The skid of our generator set doubles as its diesel tank. This part closes the tank at the top and at both ends. Two rails with flat inner faces 1,166 mm apart close the sides, and the floor pan's upper face lies 113 mm above the ground.

Take x from the skid's intake end and y from its middle. The tank may lie between x 390 and 3,500. Cross beams above come down to 249 mm from the ground. Three baffles, cut to suit, stand at x 1,090, 1,740 and 2,400.

Fittings on top (x, y): filler neck, bore 68 mm (1,900, 470); level sender M36 (1,780, 470); two 12 mm dip pipes (1,680, 400 and 470); 12 mm vent pipe (1,960, 380). A stand with two 24 kg batteries is welded on as well.

At three-quarter load the engine burns about 43 L/h and must run 7 hours. The dip pipes end 15 mm above the pan. Weight is tight. 300 a year.

Seven hours at 43 L/h take 301 litres above the dip pipes' ends. I make the lid 2,680 mm long and put its upper face at 244 mm, 5 mm under the cross beams. That leaves 2,674 × 1,166 × 128 mm inside, or 399 litres. Without the lowest 15 mm it is 352 litres, enough for about 8.2 hours. At its full 240 kW the engine burns about 57 L/h, and the same fuel lasts only 6.2 hours.

Lid and ends are one sheet of S235, laser cut, with both ends folded down 131 mm onto the pan. Separate end plates would add two long seams that have to be fuel-tight. The sides stay flat, because the rails close them.

The 5 mm are for the seams along the rails. They can only be laid from above, and the cross beams are bolted against the rails right over them. With the lid at 248 mm, a 3 mm fillet would rise 2 mm into the beams; at 244 mm it stays 2 mm clear. The lid is 1,164 mm wide, because at the full 1,166 it wouldn't go in between the rails; the seams close the gap.

The sheet is 3 mm thick. Each further millimetre would add 2.94 × 1.164 m × 7.85 = 27 kg.

The holes follow the fittings: 68 mm under the filler neck, 40 mm to pass the M36 sender, 13 mm for each dip pipe and 12.5 mm for the vent. Everything else is welded on top, so no screw goes through into the fuel. The vent pipe passes through the lid, and a hole of 12 mm would leave it no play.

The part in CadQuery (millimetres):

```python
"""Tank top. The origin lies in its upper face, on the skid's middle line, at the end toward the intake: 400 from the skid's end and 244 above the ground."""

import cadquery as cq

WIDTH = 1300
SIDE = WIDTH / 2
RAIL_W = 67
BAY = SIDE - RAIL_W  # half the room between the rails
FORK_H = 100
FORK_Z = 10
PAN_T = 3
PAN_Z = FORK_Z + FORK_H
TANK_XS, TANK_TOP = (400, 3080), 244  # 399 litres of room, and 5 under the cross beams for the seams
FILLER_AT = (1900, 470)
FILLER_BORE = 68
SENDER_AT, DIP_ATS, VENT_AT = (1780, 470), ((1680, 400), (1680, 470)), (1960, 380)
FUEL_PIPE = 12

long, low = TANK_XS[1] - TANK_XS[0], PAN_Z + PAN_T - TANK_TOP
inside = PAN_T  # bent to an inside radius of one thickness
outside = inside + PAN_T

part = (
    cq.Workplane("XZ")
    .moveTo(0, low)
    .lineTo(0, -outside)
    .tangentArcPoint((outside, outside))
    .lineTo(long - outside, 0)
    .tangentArcPoint((outside, -outside))
    .lineTo(long, low)
    .lineTo(long - PAN_T, low)
    .lineTo(long - PAN_T, -outside)
    .tangentArcPoint((-inside, inside))
    .lineTo(outside, -PAN_T)
    .tangentArcPoint((-inside, -inside))
    .lineTo(PAN_T, low)
    .close()
    .extrude(BAY - 1, both=True)  # 1 of play at each rail, which the seam closes
)

for d, ats in ((FILLER_BORE, [FILLER_AT]), (40, [SENDER_AT]), (FUEL_PIPE + 1, DIP_ATS), (FUEL_PIPE + 0.5, [VENT_AT])):
    part = (
        part.copyWorkplane(cq.Workplane("XY"))
        .pushPoints([(x - TANK_XS[0], y) for x, y in ats])
        .hole(d, PAN_T)
    )

result = part
```
